- Closes the space between neighbouring fan modules in a server, so that air cannot return, and keeps fingers off the intake blades.
- Datum: the fan's intake face z = 0, z outward, fan axis, y up.
- The fan is 40 mm square with a mouth 38.2 mm across, 3.5 mm holes on a 32 mm square and a flange 4.4 mm thick. Behind the flange is its duct, 40.4 mm in diameter, with 15 mm flats at x = ±20 whose shoulders run out at y = ±9.8.
- Modules stand at 49 mm pitch; the gap left may be 1 mm.
- Openings over the blades: 5.5 mm at most.
- The two upper holes take rubber pins, which must bear at z = 2.6 and hold only softly. The lower two take push rivets with heads 1.5 mm thick.
- A chassis wall begins at z = 3.85. Only the pins may touch it.
- Pressure difference 300 Pa, 50 °C, UL 94 V-0.
- 300,000 a year.

Pressure loads the plate with only 300 Pa × 48 × 40 mm = 0.6 N, so it can be thin: 1.8 mm of PC-ABS V0, injection moulded. Stepped edges widen it to 48.4 mm, which leaves 0.6 mm to the next module.

A 16 mm cap, a ring 1.5 mm wide and four spokes 2 mm wide cover the mouth. The two rings of openings are each 4.8 mm wide.

The upper holes have 7.6 mm seats raised to 2.6 mm for the pins. The rivets stay on the 1.8 mm face, so their heads end at 3.3 mm, 0.55 mm short of the chassis wall.

Since the rubber pins hold only softly, two side hooks at y = 11.2 keep the upper half on the fan. They reach 1.7 mm behind the flange with 0.2 mm clearance. A window over each catch lets the mould form it from the front, without a slide.

The part in FreeCAD (millimetres):

```python
"""Seal plate."""

import math

import FreeCAD as App
import Part
from FreeCAD import Vector

FACE, HOLE_PITCH, HOLE_D = 40, 32, 3.5  # fan 40 standard face
FLANGE_T = 4.4
PLAY, FIT, DRAFT = 0.1, 0.2, 0.6
GUARD_T = 2.6
SIDE_TAB_T, SIDE_TAB_L, SIDE_TAB_W, SIDE_TAB_Y = 1.2, 5.7, 3.6, 11.2
CATCH_X, CATCH_W = 18.3, SIDE_TAB_W - FIT
PLATE_W, PLATE_T, WING_X0, WING_X1, WING_T = 45.4, 1.8, 21, 24.2, 1.1
PEEP_X, PEEP_H = (19.2, 21), 1.2  # the windows over the plate's hooks run on above them
MOUTH_D, CAP_D, PLATE_SPOKE_W, PLATE_RING_W, SEAT_D = 38.2, 16, 2, 1.5, 7.6
HALF = FACE / 2


def block(x0, x1, y0, y1, height, z=0):
    """A box between its edges, from z up."""
    return Part.makeBox(x1 - x0, y1 - y0, height, Vector(x0, y0, z))


def both_sides(shape):
    """The shape and its mirror image across the YZ plane."""
    return Part.makeCompound([shape, shape.mirror(Vector(0, 0, 0), Vector(1, 0, 0))])


def side_hooks(y, reach):
    """A tab on each side of the fan's flange, with a gusset that starts at x = reach and a catch that slides in behind the flange."""
    x0, x1 = HALF + PLAY, HALF + PLAY + SIDE_TAB_T
    y0, y1 = y - SIDE_TAB_W / 2, y + SIDE_TAB_W / 2
    inset = SIDE_TAB_L * math.tan(math.radians(DRAFT))
    # The wedge narrows along its y, which the rotation turns down
    tab = Part.makeWedge(
        x0, 0, y0, y0 + inset, x0 + inset,
        x1, SIDE_TAB_L, y1, y1 - inset, x1 - inset,
    ).rotated(Vector(0, 0, 0), Vector(1, 0, 0), -90)
    profile = [(HALF + 0.7, -SIDE_TAB_L + 0.5), (HALF + SIDE_TAB_T, -SIDE_TAB_L + 0.5), (reach, PLATE_T), (HALF + 0.7, PLATE_T)]
    points = [Vector(x, y - 0.5, z) for x, z in profile]
    gusset = Part.Face(Part.makePolygon(points + points[:1])).extrude(Vector(0, 1, 0))
    catch = block(CATCH_X, HALF + 0.5, y - CATCH_W / 2, y + CATCH_W / 2, SIDE_TAB_L - FLANGE_T - FIT, -SIDE_TAB_L)
    return both_sides(tab.multiFuse([gusset, catch]))


plate = block(-PLATE_W / 2, PLATE_W / 2, -HALF, HALF, PLATE_T).cut(Part.makeCylinder(MOUTH_D / 2, PLATE_T))

# Finger guard
ring_r = (MOUTH_D + CAP_D) / 4
ring = Part.makeCylinder(ring_r + PLATE_RING_W / 2, PLATE_T).cut(Part.makeCylinder(ring_r - PLATE_RING_W / 2, PLATE_T))
cap = Part.makeCylinder(CAP_D / 2, PLATE_T)
spoke = block(-HALF, HALF, -PLATE_SPOKE_W / 2, PLATE_SPOKE_W / 2, PLATE_T)
spokes = [spoke.rotated(Vector(0, 0, 0), Vector(0, 0, 1), angle) for angle in (45, 135)]
plate = plate.multiFuse([ring, cap] + spokes).removeSplitter()

wings = both_sides(block(WING_X0, WING_X1, -HALF, HALF, WING_T, GUARD_T - WING_T))
# Only the pins stand on seats, so that the rivets' heads stay clear of the chassis
seat = Part.makeCylinder(SEAT_D / 2, WING_T, Vector(HOLE_PITCH / 2, HOLE_PITCH / 2, GUARD_T - WING_T))
seats = both_sides(seat.cut(Part.makeCylinder(MOUTH_D / 2 + 0.5, GUARD_T)))
holes = Part.makeCompound([
    Part.makeCylinder(HOLE_D / 2, GUARD_T, Vector(x, y, 0))
    for x in (-HOLE_PITCH / 2, HOLE_PITCH / 2)
    for y in (-HOLE_PITCH / 2, HOLE_PITCH / 2)
])
plate = plate.multiFuse([wings, seats]).cut(holes).removeSplitter()

# A window over each hook lets the mould form it
window_top = SIDE_TAB_Y + SIDE_TAB_W / 2
window = block(CATCH_X - PLAY, HALF + PLAY, SIDE_TAB_Y - SIDE_TAB_W / 2, window_top, GUARD_T)
peep = block(PEEP_X[0], PEEP_X[1], window_top, window_top + PEEP_H, GUARD_T)
windows = both_sides(window.fuse(peep))
plate = plate.fuse(side_hooks(SIDE_TAB_Y, WING_X1)).cut(windows).removeSplitter()

result = plate
Part.show(result)
```
